Under water, a pool cleaner's hose end should be lifted a little against the ballast at its foot. The lift has to come from inside the hose barrel, in the space round the swivel.

- Displace at least 35 cm³, and take up no water over the cleaner's life. The barrel is cemented shut round it.
- Datum: the upper face of a rib across the barrel. The space runs from there to a screwed cap 48.7 mm above.
- Barrel wall, inside radius: 26.2 mm at the rib, 29.5 mm at 36 mm, 29 mm at the cap.
- A bush 44.8 mm in diameter must pass through the middle by hand, from the cap end.
- Chlorinated water floods the barrel; suction does not reach it.
- 40,000 pieces a year.

A hollow float would need a seam, and a leak could never be mended inside a cemented barrel. Closed-cell foam has nothing to leak. A weighed charge foams in a two-part mould round a core pin, which gives the finished shape in one step.

The space is narrow, so the float fills it. It is a ring 46.2 mm long whose outside follows the barrel's curve with 0.15 mm of clearance. That shape also keeps it in place, with no fastening.

The bore is 45.4 mm at the lower end, 0.6 mm over the bush, and widens to 46.4 mm toward the cap. The taper frees the core pin and guides the bush in. Together these sizes displace about 42 cm³, some 0.4 N of lift before the foam's own weight.

The model, in CadQuery:

```python
"""Float. Closed-cell foam in the barrel: it lifts the hose end, against the weights.

z runs along the barrel toward the cap. The rib's upper face, the brief's datum, is at z = 304.7.
"""

import math
import cadquery as cq

WALL = 2.5
CORE_DRAFT = 0.6
PLAY = 0.3
BARREL = [(290, 25.3), (342, 32), (393, 24.8)]
BUSH_R = 22.4
FLOAT_FROM, FLOAT_TO = 307, 353.2


def tan(angle):
    return math.tan(math.radians(angle))


ABOUT_Z = cq.Plane((0, 0, 0), (0, 0, 1), (0, 1, 0))  # x along, in a round piece's own frame


def radius_at(outline, along):
    """The radius of a three-point outline."""
    arc = cq.Edge.makeThreePointArc(*[cq.Vector(*point) for point in outline])
    centre = arc.arcCenter()
    return centre.y + math.sqrt(arc.radius() ** 2 - (along - centre.x) ** 2)


def float_bore():
    """The seat bush passes through it."""
    return [(FLOAT_TO, BUSH_R + PLAY + (FLOAT_TO - FLOAT_FROM) * tan(CORE_DRAFT)), (FLOAT_FROM, BUSH_R + PLAY)]


inside = float_bore()
start, middle, end = [
    (along, radius_at(BARREL, along) - WALL - PLAY / 2) for along in (FLOAT_FROM, BARREL[1][0], FLOAT_TO)
]

result = (
    cq.Workplane(ABOUT_Z)
    .moveTo(*start)
    .threePointArc(middle, end)
    .lineTo(*inside[0])
    .lineTo(*inside[1])
    .close()
    .revolve(360, (0, 0), (1, 0))
)
```
